- Holds the lift, needle drive, looper post and knife cylinder of a hair rooting machine in fixed relation. 60 a year, indoors.
- Datum: needle axis (0, 0), underside z = 0; mm.
- Lies on a 15 mm table top, bolted through it to two frame tubes: M8 at x −253, 273; y −60, 90.
- Lift axis (−232, 38). Housing below: 46 pilot, M5 on a 49.5 square. From that axis, column above: M8 (±48, 32), 4 mm pins (±36, 32); foot bar: M4 (±49, −16); buffer: M4 (43, 2).
- Needle flange above: 20 boss at datum, M4 at x −22, 64; y −17, 5.
- Needle bracket below, y 20: M6 at x −21, 55, 128; pins at x 20, 100.
- Post socket (210, 0): 54 diameter, M5 on a 49.5 square, pin at (210, −36) below.
- Knife rod, 8 mm, at (84, 128); guide below, M5 at ±19.5 in x.
- Earth screw below: M4 (−150, 130).
- Load: 700 N sideways between lift and needle post, at z 158.

Four units have to agree in position, so they share one plate and their holes are milled together. The tubes underneath only carry it.

The plate is 612 × 221 × 15 mm, in 6061-T6. The 700 N load bends it between lift and needle: 700 × 150 / 8,290 mm³ = 13 MPa. Strength therefore does not set the thickness; the screw heads do. An M8 head needs a 9 mm deep counterbore, which leaves 6 mm under it.

Heads are sunk on both faces, because units sit above and below. Pilots and pins locate lift, needle drive and looper post, whose screws only clamp. The 46 and 54 mm seats and the 20 mm boss hole go right through with a lead-in. Pins that stand in the neighbours slip into 4.05 mm holes, while the socket's own pin is pressed into the plate.

At 60 a year this is a job for the mill, in two set-ups, one for each face.

CAD program (CadQuery, mm):

```python
"""Base plate."""

import math
import cadquery as cq

PITCH = {2.5: 0.45, 3: 0.5, 4: 0.7, 5: 0.8, 6: 1, 8: 1.25, 10: 1.5, 16: 2}  # ISO 261 coarse
CORE = {2.5: 2.05, 3: 2.5, 4: 3.3, 5: 4.2, 6: 5, 8: 6.8, 10: 8.5, 16: 14}
CLEAR = {3: 3.4, 4: 4.5, 5: 5.5, 6: 6.6, 8: 9, 10: 11}  # ISO 273 medium
SINK = {3: 6.5, 4: 8, 5: 10, 6: 11, 8: 15}
DOWEL_D, DOWEL_L, DOWEL_SLIP_D = 4, 16, 4.05  # ISO 2338, and the reamed hole that slips over it
DRILL_POINT = 140
LEAD_IN = 0.5
TIGHT = 0.02  # comes off a hole that holds a pin or bearing by its fit alone
SERVO_60 = (60, 49.5, 5, 50, 3, 14, 30, 7)
BEARER_Y = (-60, 90)
BASE_X, BASE_Y, BASE_T = (-292, 320), (-75, 146), 15
BASE_BOLT_X = (-253, 273)
BASE_BOLTS = [(x, y) for x in BASE_BOLT_X for y in BEARER_Y]
BASE_EARTH = (-150, 130)
HOUSING_PILOT = 46
LIFT_AT = (-232, 38)
COLUMN_Y = (24, 40)
COLUMN_MID, COLUMN_SCREW_X, COLUMN_DOWEL_X = sum(COLUMN_Y) / 2, 48, 36
LIFT_FRONT = -22
FOOT_BAR, FOOT_BAR_SCREW_X = (12, 16), 49
LOW_BUFFER_AT = (43, 2)
BRACKET_Y = (8, 32)
BRACKET_SCREW_X, BRACKET_DOWEL_X = (-21, 55, 128), (20, 100)
FLANGE_BOSS = 20
FLANGE_SCREWS = [(-22, -17), (-22, 5), (64, -17), (64, 5)]
POST_X = 210
SOCKET_D = 54
SOCKET_DOWEL = (0, -36)
TAIL_LEVER_Y = (122, 134)
PUSH_AT = (84, sum(TAIL_LEVER_Y) / 2)
ROD_GUIDE_HOLES = 39

TOP = cq.Workplane("XY", origin=(0, 0, BASE_T))
BOTTOM = cq.Workplane(cq.Plane((0, 0, 0), (1, 0, 0), (0, 0, -1)))  # its y runs along -y


def grid(across, along, middle=(0, 0)):
    return [(middle[0] + a * across / 2, middle[1] + b * along / 2) for a in (-1, 1) for b in (-1, 1)]


def about(size, middle=0):
    return middle - size / 2, middle + size / 2


def inside(origin, points):
    return [(origin[0] + x, origin[1] + y) for x, y in points]


def below(points):
    """Points of the plate in the coordinates of BOTTOM."""
    return [(x, -y) for x, y in points]


def bore(d, lead=LEAD_IN):
    """Sizes of a seat with a lead-in."""
    return d, d + 2 * lead, 90


def counterbore(m):
    return CLEAR[m], SINK[m], m + 1


def blind(face, points, d, depth, core, more):
    """A tapped or reamed hole, and the drilled hole that runs on under it."""
    point = core / 2 / math.tan(math.radians(DRILL_POINT / 2))
    hole = (
        cq.Workplane("XZ")
        .polyline([
            (0, 0), (d / 2, 0), (d / 2, -depth), (core / 2, -depth),
            (core / 2, -depth - more), (0, -depth - more - point),
        ])
        .close()
        .revolve(360, (0, 0), (0, 1))
        .val()
    )
    return face.pushPoints(points).eachpoint(lambda place: hole.moved(place), True)


def tap(face, points, m, depth):
    return blind(face, points, m, depth, CORE[m], math.ceil(2.5 * PITCH[m]))


def dowel_hole(face, points):
    return blind(face, points, DOWEL_D - TIGHT, DOWEL_L / 2, DOWEL_D - 0.2, 2)


def motor_holes(frame, middle=(0, 0)):
    return grid(frame[1], frame[1], middle)


COLUMN_SCREWS = [(x, COLUMN_MID) for x in about(2 * COLUMN_SCREW_X)]
COLUMN_DOWELS = [(x, COLUMN_MID) for x in about(2 * COLUMN_DOWEL_X)]
FOOT_BAR_SCREWS = [(x, LIFT_FRONT + FOOT_BAR[0] / 2) for x in about(2 * FOOT_BAR_SCREW_X)]
BRACKET_SCREWS = [(x, sum(BRACKET_Y) / 2) for x in BRACKET_SCREW_X]
BRACKET_DOWELS = [(x, sum(BRACKET_Y) / 2) for x in BRACKET_DOWEL_X]
ROD_GUIDE_SCREWS = [(x, 0) for x in about(ROD_GUIDE_HOLES)]

plate = (
    cq.Workplane("XY", origin=(BASE_X[0], BASE_Y[0], 0))
    .box(BASE_X[1] - BASE_X[0], BASE_Y[1] - BASE_Y[0], BASE_T, centered=False)
    .edges("|Z")
    .fillet(3)
)

# Holes from the top
plate = (
    plate.copyWorkplane(TOP)
    .pushPoints(BASE_BOLTS)
    .cboreHole(*counterbore(8))
    .pushPoints(motor_holes(SERVO_60, LIFT_AT) + motor_holes(SERVO_60, (POST_X, 0)))
    .cboreHole(*counterbore(5))
    .pushPoints(inside(LIFT_AT, COLUMN_DOWELS) + BRACKET_DOWELS)
    .hole(DOWEL_SLIP_D)
    .pushPoints([(0, 0)])
    .cskHole(*bore(FLANGE_BOSS))
    .pushPoints(BRACKET_SCREWS)
    .cboreHole(*counterbore(6))
    .pushPoints([PUSH_AT])
    .hole(CLEAR[10])
    .pushPoints(inside(PUSH_AT, ROD_GUIDE_SCREWS))
    .cboreHole(*counterbore(5))
    .cut(tap(TOP, inside(LIFT_AT, FOOT_BAR_SCREWS + [LOW_BUFFER_AT]) + FLANGE_SCREWS, 4, 10.5))
)

# Holes from below
plate = (
    plate.copyWorkplane(BOTTOM)
    .pushPoints(below([LIFT_AT]))
    .cskHole(*bore(HOUSING_PILOT))
    .pushPoints(below(inside(LIFT_AT, COLUMN_SCREWS)))
    .cboreHole(*counterbore(8))
    .pushPoints(below([(POST_X, 0)]))
    .cskHole(*bore(SOCKET_D))
    .cut(dowel_hole(BOTTOM, below(inside((POST_X, 0), [SOCKET_DOWEL]))))
    .cut(tap(BOTTOM, below([BASE_EARTH]), 4, 9))
)

result = plate
```
